Front half of a hanging scale's case. Datum: centre of the rear seam, x right, y up, z forward.

- Rear half: outline 190 × 138, radius 8; groove 2 wide, 2.8 deep, 2 mm inside the edge, holding a 2 mm cord. Screws 3.5 × 13 come from behind at (±87, ±61), heads at z −3.8.
- Circuit board: front face z 8.4, thickness 1.6, screws 2.9 × 9.5 at (±72, 28), (±72, −25), (±31, −25).
- Digits: 108 × 25.7 block centred at (−3, 28), faces at z 16.9. Lamps beside them reach z 19.4, at x −59.5 and 53.5.
- Key buttons: 6.8 mm, at x ±15.5 and ±46.5, y −25, tops z 20.4.
- Bonded on: red window 134 × 33 × 1.5 under a 150 × 39 film, and a 162 × 36 key film; films 0.25 thick. The key film is domed 0.9 mm over each button.

It is splashed and wiped daily, and pressed by gloved fingers. 1,500 a year.

Ten screw bosses and three stepped recesses make this an ABS injection moulding, with 3 mm walls and 1 degree of draft.

The shell is 20 mm deep, which puts the domes of the key film just over the buttons, 0.25 mm clear. At that depth the inside face, z 17, would clear the digits by only 0.1 mm. So the display surround is raised 3 mm and hollowed behind. The window then clears the lamps by nearly 2 mm.

The opening is 124 × 27 mm, which leaves at least 3 mm of the window's edge to bond. Recesses have 0.3 mm of play and are as deep as what lies in them, so no edge stands up to catch a cloth. Keys get 7.6 mm holes, 0.4 mm clear of the buttons.

Two of the six board bosses stand between the outer keys and the inner ones, where they take the push of a finger. A tongue 1.4 mm wide and 1.5 high presses the cord by 35%.

The model, in FreeCAD:

```python
"""Front shell."""

import math
import FreeCAD as App
import Part
from FreeCAD import Vector

CASE_W, CASE_H, CASE_R = 190, 138, 8
WALL, DRAFT, PIN_DRAFT = 3, 1, 0.6
FRONT_D, FRONT_EDGE = 20, 7
RIM = 4
TONGUE_W = 1.4
TONGUE_H = 1.5
BEZEL_W, BEZEL_H, BEZEL_R, BEZEL_RISE, BEZEL_SLOPE, BEZEL_EDGE = 162, 51, 8, 3, 25, 1.5
DISPLAY_Y = 28
OPENING_W, OPENING_H, OPENING_R = 124, 27, 1
OVERLAY_W, OVERLAY_H, OVERLAY_R = 150, 39, 4
WINDOW_W, WINDOW_H, WINDOW_R, WINDOW_T = 134, 33, 2, 1.5
KEYPAD_W, KEYPAD_H, KEYPAD_R, KEYPAD_Y = 162, 36, 7, -25
KEY_PITCH = 31
KEY_HOLE = 7.6
FILM_T, RECESS_PLAY = 0.25, 0.3
BIG_PILOT = 2.8
BIG_BOSS = 7
PILOT = 2.3
BOSS_D = 6
ROOT_R = 0.8
BOARD_Z = 8.4
BOARD_SCREW_X = 72
BEZEL_Z = FRONT_D + BEZEL_RISE
CORNERS = [(i * (CASE_W / 2 - CASE_R), j * (CASE_H / 2 - CASE_R)) for i in (-1, 1) for j in (-1, 1)]
KEYS = [((k - 1.5) * KEY_PITCH, KEYPAD_Y) for k in range(4)]
BOARD_HOLES = [(i * x, y) for i in (-1, 1) for x, y in ((BOARD_SCREW_X, DISPLAY_Y), (BOARD_SCREW_X, KEYPAD_Y), (KEY_PITCH, KEYPAD_Y))]


def rounded_block(w, h, r, depth, y=0, z=0):
    """A straight block with rounded corners, centred on (0, y), from z down by depth."""
    box = Part.makeBox(w, h, depth, Vector(-w / 2, y - h / 2, z - depth))
    return box.makeFillet(r, [e for e in box.Edges if e.BoundBox.ZLength > depth / 2])


def drafted_block(w, h, r, depth, draft):
    """A block with rounded corners, from z = 0 up by depth, narrowing by the draft angle."""
    top_r = r - depth * math.tan(math.radians(draft))
    x, y = w / 2 - r, h / 2 - r
    along_y = Part.makePolygon([
        Vector(-x - r, -y, 0), Vector(x + r, -y, 0),
        Vector(x + top_r, -y, depth), Vector(-x - top_r, -y, depth), Vector(-x - r, -y, 0),
    ])
    along_x = Part.makePolygon([
        Vector(-x, -y - r, 0), Vector(-x, y + r, 0),
        Vector(-x, y + top_r, depth), Vector(-x, -y - top_r, depth), Vector(-x, -y - r, 0),
    ])
    parts = [Part.Face(along_x).extrude(Vector(2 * x, 0, 0))]
    # a quarter cone in each corner
    for cx, cy, angle in ((x, y, 0), (-x, y, 90), (-x, -y, 180), (x, -y, 270)):
        corner = Part.makeCone(r, top_r, depth, Vector(0, 0, 0), Vector(0, 0, 1), 90)
        corner.Placement = App.Placement(Vector(cx, cy, 0), App.Rotation(Vector(0, 0, 1), angle))
        parts.append(corner)
    return Part.Face(along_y).extrude(Vector(0, 2 * y, 0)).multiFuse(parts).removeSplitter()


def round_top(block, z, edge):
    return block.makeFillet(edge, [e for e in block.Edges if e.BoundBox.ZMin > z - 0.01])


def case_outline(inset):
    return CASE_W - 2 * inset, CASE_H - 2 * inset, CASE_R - inset


def tub(inset, depth, draft, edge):
    """A drafted block on the seam, with its far edge rounded."""
    return round_top(drafted_block(*case_outline(inset), depth, draft), depth, edge)


def post(d, start, end, draft=PIN_DRAFT):
    """A drafted boss or core pin, d across at its free end, from z = start to its root at z = end."""
    root = d + 2 * abs(end - start) * math.tan(math.radians(draft))
    return Part.makeCone(d / 2, root / 2, abs(end - start), Vector(0, 0, start), Vector(0, 0, end - start))


outside, room = tub(0, FRONT_D, DRAFT, FRONT_EDGE), tub(WALL, FRONT_D - WALL, DRAFT, FRONT_EDGE - WALL)
tongue_outer, tongue_inner = case_outline((RIM - TONGUE_W) / 2), case_outline((RIM + TONGUE_W) / 2)

# raised display surround
bezel = drafted_block(BEZEL_W, BEZEL_H, BEZEL_R, BEZEL_RISE, BEZEL_SLOPE)
bezel = round_top(bezel, BEZEL_RISE, BEZEL_EDGE).translated(Vector(0, DISPLAY_Y, FRONT_D))
bezel_foot = App.BoundBox(
    -BEZEL_W / 2 - 1, DISPLAY_Y - BEZEL_H / 2 - 1, FRONT_D - 0.1,
    BEZEL_W / 2 + 1, DISPLAY_Y + BEZEL_H / 2 + 1, FRONT_D + 0.1,
)
bezel_room = drafted_block(BEZEL_W - 4, BEZEL_H - 4, BEZEL_R - 2, BEZEL_RISE, BEZEL_SLOPE)
bezel_room = bezel_room.translated(Vector(0, DISPLAY_Y, FRONT_D - WALL))
tongue = rounded_block(*tongue_outer, TONGUE_H).cut(rounded_block(*tongue_inner, TONGUE_H))

shell = outside.fuse(bezel)
shell = shell.makeFillet(ROOT_R, [e for e in shell.Edges if bezel_foot.isInside(e.BoundBox)])
shell = shell.cut(room).cut(bezel_room).fuse(tongue)

for x, y in BOARD_HOLES:
    root = (BEZEL_Z if y == DISPLAY_Y else FRONT_D) - WALL
    place = Vector(x, y, 0)
    shell = shell.fuse(post(BOSS_D, BOARD_Z, root).translated(place))
    shell = shell.cut(post(PILOT - 0.1, root, BOARD_Z).translated(place))

# the circles where the keypad's board bosses stand on the floor
boss_roots = [
    e for e in shell.Edges
    if not e.Degenerated and isinstance(e.Curve, Part.Circle) and e.isClosed()
    and e.Curve.Radius > PILOT and abs(e.Curve.Center.z - (FRONT_D - WALL)) < 0.01
]
shell = shell.makeFillet(ROOT_R, boss_roots)

for x, y in CORNERS:
    place = Vector(x, y, 0)
    shell = shell.fuse(post(BIG_BOSS, 0, FRONT_D - WALL + 0.5).translated(place))
    shell = shell.cut(post(BIG_PILOT - 0.2, FRONT_D - WALL + 0.5, 0).translated(place))

for z, y, w, h, r, depth in ((FRONT_D, KEYPAD_Y, KEYPAD_W, KEYPAD_H, KEYPAD_R, FILM_T),
                             (BEZEL_Z, DISPLAY_Y, OVERLAY_W, OVERLAY_H, OVERLAY_R, FILM_T),
                             (BEZEL_Z, DISPLAY_Y, WINDOW_W, WINDOW_H, WINDOW_R, FILM_T + WINDOW_T)):  # recesses
    shell = shell.cut(
        rounded_block(w + 2 * RECESS_PLAY, h + 2 * RECESS_PLAY, r + RECESS_PLAY, depth, y, z)
    )

opening = rounded_block(OPENING_W, OPENING_H, OPENING_R, BEZEL_RISE + WALL, DISPLAY_Y, BEZEL_Z)
key_holes = [
    Part.makeCylinder(KEY_HOLE / 2, BEZEL_RISE + WALL, Vector(x, y, FRONT_D - WALL))
    for x, y in KEYS
]

result = shell.cut(opening).cut(key_holes)
Part.show(result)
```
